- Under a small robot's circuit board: holds four AA cells (13.7–14.5 x 49.2–50.5 mm) in series, slides on the floor as the nose support, and shades floor sensors.
- Datum: board underside; z down, y toward the nose, x left.
- Board, 1.6 thick: rivet holes at (0, ±28.2), rivets grip 2.8; solder-tag holes at (27.4, ±24).
- Contacts: plates 10.4 wide, 0.4 thick, linked at 16 pitch, dimples 0.8 high, lances behind. Springs push 5–7 N per cell.
- Ten sensor parts, 2.3 x 4.2, at y 45.3, x ±2, 8, 12, 18, 22.
- Floor: through (0, 37.3, 15.5), 20° to the board, closing toward the nose; 1.3 N, or 50 N under a leaning hand; 2 mm steps.
- Solder tails at x ±30.3. Gearmotor lugs reach y -32.2 outside x ±28.3, z 9–14.
- Cells change by hand; reversed cells must not connect.
- 5,000 yearly.

One ABS injection moulding does all three jobs. Its catches' and end walls' openings taper from the board at 3 degrees, so two mould halves form it without slides.

The floor is 1.2 mm, which with the board makes the rivets' 2.8 mm grip. The rear rivet hole is a slot, for shrinkage.

Each cell has four sprung catches, 13 mm apart at the noses, so even a 13.7 mm cell snaps in. Slots in the end walls take the contacts, and windows catch their lances. Lips leave 6.6 mm at each plus contact and stand 0.5 mm beyond its dimple: a cell's button passes, its flat end does not.

The end walls are 15.2 mm high. Square corners would hang 1.8 mm off the floor in front and foul the lugs behind; a 7.5 mm radius gives 3.9 mm and clears both.

The glide has a 6 mm tip radius and a 35 degree ramp for steps, and bears on the board. Wells with 1 mm walls part the sensors.

The model, in build123d:

```python
"""Cell holder."""

from math import cos, radians, sin, tan
from build123d import *

RIB_DRAFT = 0.6
SHUT_OFF = 3
SLOPE = 20  # nose down
LINE_Y = 94.4
LINE_PITCH = 10
LINE_COUNT = 5
BRACKET_H = 23
WHEEL_D = 66.5
HOLDER_Y, HOLDER_W, HOLDER_L, HOLDER_H, HOLDER_R = 49.1, 58, 65.4, 15.2, 7.5
HOLDER_FLOOR, END_WALL, SIDE_WALL, SIDE_H = 1.2, 1.4, 1.3, 9
CELL_PITCH = 16
CELL_Z = 8.35
CELLS = 4
PLUS_ENDS = [1, -1, 1, -1]  # the holder's end at which each cell has its plus
HOLDER_RIB, DIVIDER_H, CRADLE_GAUGE, CRADLE_H = 1.2, 5.5, 11, 1.9  # dividers between the cells, two ribs under each
CATCH_X, CATCH_L, CATCH_ROOM, CATCH_FOOT = {-1: 9.5, 1: 18}, 7, 1, 2.2  # each cell has two catches of its own behind it and two ahead
CATCH_GAP, CATCH_Z, CATCH_TOP, STEM_IN, STEM_T, STEM_ROOT, BLADE_T = 13, 11.35, 13, 7.5, 0.85, 1.1, 1
VENT_W, VENT_H, LATCH_W, LATCH_H = 2.5, 10.5, 3.4, 12.2  # openings in the end walls; they narrow from the board on
CORNER_R = 0.6  # inside corners of the glide and the nose's frame, which take the knocks
LIP_T, CONTACT_PLAY, PLUS_MOUTH, MINUS_MOUTH = 1.2, 0.1, 6.6, 8.4  # lips hold the contacts, and keep a reversed cell off the plus
MARK_X, MARK_L, MARK_W, MARK_DEEP = 19, 6, 1.2, 0.25  # plus and minus in each bay
HOLDER_RIVET_Y, RIVET_SLOT, DIE_ROOM = 28.2, 2.7, 7.6  # the rear hole is a slot, for the moulding's shrinkage
RIVET_HOLE = 2.1
GLIDE_Y, GLIDE_R, GLIDE_RAMP, GLIDE_W, GLIDE_SOLE = 84.3, 6, 35, 12.4, 2.2  # the nose rides on this; its ramp takes a 3 mm step
SHROUD_H, SHROUD_WALL, SHROUD_ROOM = 6, 1.05, 5.1  # a well round each floor sensor and each emitter
CONTACT_T = 0.4
CONTACT_W = 10.4
TAG_W = 1.2
BOARD_Z = BRACKET_H / 2
CELL_Y = [(k - (CELLS - 1) / 2) * CELL_PITCH for k in range(CELLS)]
HOLDER_IN = HOLDER_W / 2 - END_WALL
LINKS = [(-PLUS_ENDS[k], (CELL_Y[k] + CELL_Y[k + 1]) / 2) for k in range(CELLS - 1)]  # the end wall, and the place along it
CATCHES = [(k * x, y, side) for y in CELL_Y for side, x in CATCH_X.items() for k in (-1, 1)]
GLIDE_Z = BOARD_Z - (GLIDE_R - WHEEL_D / 2 + GLIDE_Y * sin(radians(SLOPE))) / cos(radians(SLOPE))
GLIDE_BACK, GLIDE_FRONT = HOLDER_L / 2 - SIDE_WALL + 0.15, LINE_Y - HOLDER_Y - SHROUD_ROOM / 2 - 0.15


def drafted(diameter, length):
    """What a diameter grows to over that length, with the least draft."""
    return diameter + 2 * length * tan(radians(RIB_DRAFT))


def glide_cone(inset):
    """All that lies behind the glide's sole, or that much further in: a round-tipped cone, upright on the floor."""
    with BuildPart(mode=Mode.PRIVATE) as cone:
        with BuildSketch(Plane.XZ):
            with BuildLine():
                tip = CenterArc((0, 0), GLIDE_R - inset, 90, -GLIDE_RAMP)
                ramp = PolarLine(tip @ 1, GLIDE_W, -GLIDE_RAMP)
                Polyline(ramp @ 1, ((ramp @ 1).X, -HOLDER_H), (0, -HOLDER_H), tip @ 0)
            make_face()
        revolve(axis=Axis.Z)
    return Pos(0, GLIDE_Y - HOLDER_Y, GLIDE_Z) * Rot(-SLOPE, 0, 0) * cone.part


def glide_post(back, side, sole):
    """The post under the nose, less walls of these thicknesses."""
    with BuildPart(mode=Mode.PRIVATE) as post:
        with BuildSketch():
            with Locations((0, GLIDE_BACK + back)):
                Rectangle(GLIDE_W - 2 * side, GLIDE_FRONT - GLIDE_BACK - back - side, align=(Align.CENTER, Align.MIN))
        extrude(amount=GLIDE_Z + 2 * GLIDE_R, taper=RIB_DRAFT)
        add(glide_cone(sole), mode=Mode.INTERSECT)
    return post.part


def catch_slice(profile):
    """That profile over a catch's length, which narrows toward its nose."""
    with BuildPart(mode=Mode.PRIVATE) as piece:
        with BuildSketch():
            Rectangle(CATCH_L, 2 * CELL_PITCH)
        extrude(amount=HOLDER_H, taper=SHUT_OFF)
        with BuildSketch(Plane.YZ):
            Polygon(*profile, align=None)
        extrude(amount=CATCH_L, both=True, mode=Mode.INTERSECT)
    return piece.part


def cell_catch():
    """A spring stem beside a cell that lies along x, with a nose over the cell and a lead-in."""
    nose, back = CATCH_GAP / 2, STEM_IN + STEM_T
    return catch_slice([(nose + 0.3, HOLDER_FLOOR), (STEM_IN + STEM_ROOT, HOLDER_FLOOR), (back, CELL_Z), (back - 0.05, CATCH_TOP), (STEM_IN, CATCH_TOP),
                        (nose, CATCH_Z + 0.3), (nose, CATCH_Z), (nose + 0.3, CATCH_Z)])


def catch_room():
    """The wedge between a catch's nose and the board."""
    stem = STEM_IN - CATCH_Z * tan(radians(RIB_DRAFT))
    return catch_slice([(stem - BLADE_T - CATCH_Z * tan(radians(SHUT_OFF)), 0), (STEM_IN, 0), (stem, CATCH_Z), (stem - BLADE_T, CATCH_Z)])


def at_catches():
    return [Pos(x, y) * Rot(0, 0, 90 - 90 * side) for x, y, side in CATCHES]


def holder_openings():
    """What is open toward the board: the end walls' vents and latch windows, the room under each catch, and the glide's hollow."""
    through = lambda high: END_WALL + 2 * high * tan(radians(SHUT_OFF))
    with BuildPart(mode=Mode.PRIVATE) as hollow:
        add(glide_post(GLIDE_SOLE, END_WALL, GLIDE_SOLE))
        fillet(hollow.faces().filter_by(GeomType.PLANE).edges().filter_by(lambda e: e.center().Z > 1), CORNER_R)
    with BuildPart(mode=Mode.PRIVATE) as openings:
        with BuildSketch():
            with GridLocations(HOLDER_W - END_WALL, CELL_PITCH, 2, CELLS - 1):
                Rectangle(through(VENT_H), VENT_W)
        extrude(amount=VENT_H, taper=SHUT_OFF)
        fillet(openings.edges().filter_by(Axis.X).group_by(Axis.Z)[-1], CORNER_R)
        with BuildSketch():
            with Locations(*[(end * (HOLDER_W - END_WALL) / 2, y) for end, y in LINKS]), GridLocations(0, CELL_PITCH, 1, 2):
                Rectangle(through(LATCH_H), LATCH_W)
        extrude(amount=LATCH_H, taper=SHUT_OFF)
        with Locations(*at_catches()):
            add(catch_room())
        add(hollow.part)
    return openings.part


def upright_edges(part, places):
    """The edges that rise from the board at these places."""
    return [e for e in part.edges() if abs(e.tangent_at().Z) > 0.99 and any((e.vertices().sort_by(Axis.Z)[0].center() - Vector(at)).length < 0.1 for at in places)]


floor, bay = Plane.XY.offset(HOLDER_FLOOR), HOLDER_L - 2 * SIDE_WALL
gap, shroud_y, shroud_w = CATCH_L + 2 * CATCH_ROOM, LINE_Y - HOLDER_Y, LINE_COUNT * LINE_PITCH
with BuildPart() as holder:
    # The tray: high end walls, and low side walls that give way to the outer catches
    with BuildSketch():
        Rectangle(HOLDER_W, HOLDER_L)
    extrude(amount=HOLDER_H, taper=RIB_DRAFT)
    fillet(holder.edges().filter_by(Axis.X).group_by(Axis.Z)[-1], HOLDER_R)
    with BuildPart(mode=Mode.SUBTRACT):
        with BuildSketch(Plane.XZ.offset(-HOLDER_L)):
            with Locations((0, HOLDER_FLOOR)):
                Trapezoid(drafted(2 * HOLDER_IN, HOLDER_H), HOLDER_H, 90 - RIB_DRAFT, rotation=180, align=(Align.CENTER, Align.MAX))
        extrude(amount=2 * HOLDER_L)
        with BuildSketch(Plane.YZ):
            with GridLocations(bay + 2 * SIDE_H, 0, 2, 1):
                Trapezoid(2 * SIDE_H, SIDE_H, 90 - RIB_DRAFT, align=(Align.CENTER, Align.MIN))
        extrude(amount=HOLDER_W, both=True, mode=Mode.SUBTRACT)
    with BuildSketch(Plane.XY.offset(CATCH_FOOT)):
        with Locations((0, -HOLDER_L / 2)):
            Rectangle(2 * CATCH_X[-1] + gap, 4 * SIDE_WALL)
        with Locations((-CATCH_X[1], HOLDER_L / 2), (CATCH_X[1], HOLDER_L / 2)):
            Rectangle(gap, 4 * SIDE_WALL)
    extrude(amount=SIDE_H, taper=-RIB_DRAFT, mode=Mode.SUBTRACT)

    # Slots for the contacts: piers on the end walls, and lips across the piers
    with BuildSketch(floor):
        with GridLocations(2 * HOLDER_IN, 0, 2, 1):
            Rectangle(LIP_T + END_WALL / 2, bay + SIDE_WALL)
        with GridLocations(0, CELL_PITCH, 1, CELLS):
            Rectangle(HOLDER_W, CONTACT_W + 2 * CONTACT_PLAY, mode=Mode.SUBTRACT)
    extrude(amount=SIDE_H - HOLDER_FLOOR, taper=RIB_DRAFT)
    with BuildSketch(floor):
        with GridLocations(2 * (HOLDER_IN - CONTACT_T - CONTACT_PLAY) - LIP_T, 0, 2, 1):
            Rectangle(LIP_T, bay + SIDE_WALL)
        for pole, mouth in ((1, PLUS_MOUTH), (-1, MINUS_MOUTH)):
            with Locations(*[(pole * end * HOLDER_IN, y) for end, y in zip(PLUS_ENDS, CELL_Y)]):
                Rectangle(4 * LIP_T, mouth, mode=Mode.SUBTRACT)
    extrude(amount=SIDE_H - HOLDER_FLOOR, taper=RIB_DRAFT)

    # Ribs from end to end, and dividers that brace the piers
    span = 2 * HOLDER_IN - 2 * LIP_T
    with BuildSketch(floor):
        with GridLocations(0, CELL_PITCH, 1, CELLS), GridLocations(0, CRADLE_GAUGE, 1, 2):
            Rectangle(span, HOLDER_RIB)
    extrude(amount=CRADLE_H, taper=RIB_DRAFT)
    with BuildSketch(floor):
        with GridLocations(0, CELL_PITCH, 1, CELLS - 1):
            Rectangle(span, HOLDER_RIB)
        with Locations(*[(k * x, 0) for x in CATCH_X.values() for k in (-1, 1)]):
            Rectangle(gap, HOLDER_L, mode=Mode.SUBTRACT)
    extrude(amount=DIVIDER_H, taper=RIB_DRAFT)
    with Locations(*at_catches()):
        add(cell_catch())

    # The nose: a frame that carries the floor sensors' shroud, and the glide, with rounded roots
    with BuildSketch():
        with Locations((0, HOLDER_L / 2 - SIDE_WALL / 2)), GridLocations(shroud_w - HOLDER_RIB, 0, 2, 1):
            Rectangle(HOLDER_RIB, shroud_y - HOLDER_L / 2, align=(Align.CENTER, Align.MIN))
    extrude(amount=SHROUD_H, taper=RIB_DRAFT)
    with BuildSketch():
        with Locations((0, shroud_y)):
            Rectangle(shroud_w + SHROUD_WALL, SHROUD_ROOM + 2 * SHROUD_WALL)
    extrude(amount=SHROUD_H, taper=RIB_DRAFT)
    with BuildSketch():
        with Locations((0, shroud_y)), GridLocations(LINE_PITCH / 2, 0, 2 * LINE_COUNT, 1):
            RectangleRounded(LINE_PITCH / 2 - SHROUD_WALL, SHROUD_ROOM, CORNER_R / 2)
    extrude(amount=SHROUD_H, taper=-RIB_DRAFT, mode=Mode.SUBTRACT)
    add(glide_post(0, 0, 0))
    roots = [(x, y) for x in (GLIDE_W / 2, shroud_w / 2 - HOLDER_RIB) for y in (HOLDER_L / 2, shroud_y - SHROUD_ROOM / 2 - SHROUD_WALL)] + [(shroud_w / 2, HOLDER_L / 2)]
    fillet(upright_edges(holder.part, [(k * x, y) for x, y in roots for k in (-1, 1)]), CORNER_R)
    add(holder_openings(), mode=Mode.SUBTRACT)

    # The rivets' seats and holes, the slots that the solder tags pass, and the marks
    with BuildSketch(floor):
        with Locations((0, -SIDE_WALL / 2)), GridLocations(0, 2 * HOLDER_RIVET_Y, 1, 2):
            Rectangle(DIE_ROOM, DIE_ROOM + SIDE_WALL)
    extrude(amount=HOLDER_H, taper=-RIB_DRAFT, mode=Mode.SUBTRACT)
    with BuildSketch():
        with Locations((0, HOLDER_RIVET_Y)):
            Circle(RIVET_HOLE / 2)
        with Locations((0, -HOLDER_RIVET_Y)):
            SlotOverall(RIVET_SLOT, RIVET_HOLE, rotation=90)
        with Locations(*[(HOLDER_IN, CELL_Y[k]) for k in (0, -1)]):
            Rectangle(1, TAG_W + 0.6, align=(Align.MAX, Align.CENTER))
    extrude(amount=HOLDER_FLOOR, mode=Mode.SUBTRACT)
    with BuildSketch(floor):
        with GridLocations(2 * MARK_X, CELL_PITCH, 2, CELLS):
            Rectangle(MARK_L, MARK_W)
        with Locations(*[(end * MARK_X, y) for end, y in zip(PLUS_ENDS, CELL_Y)]):
            Rectangle(MARK_W, MARK_L)
    extrude(amount=-MARK_DEEP, mode=Mode.SUBTRACT)

result = holder.part
```
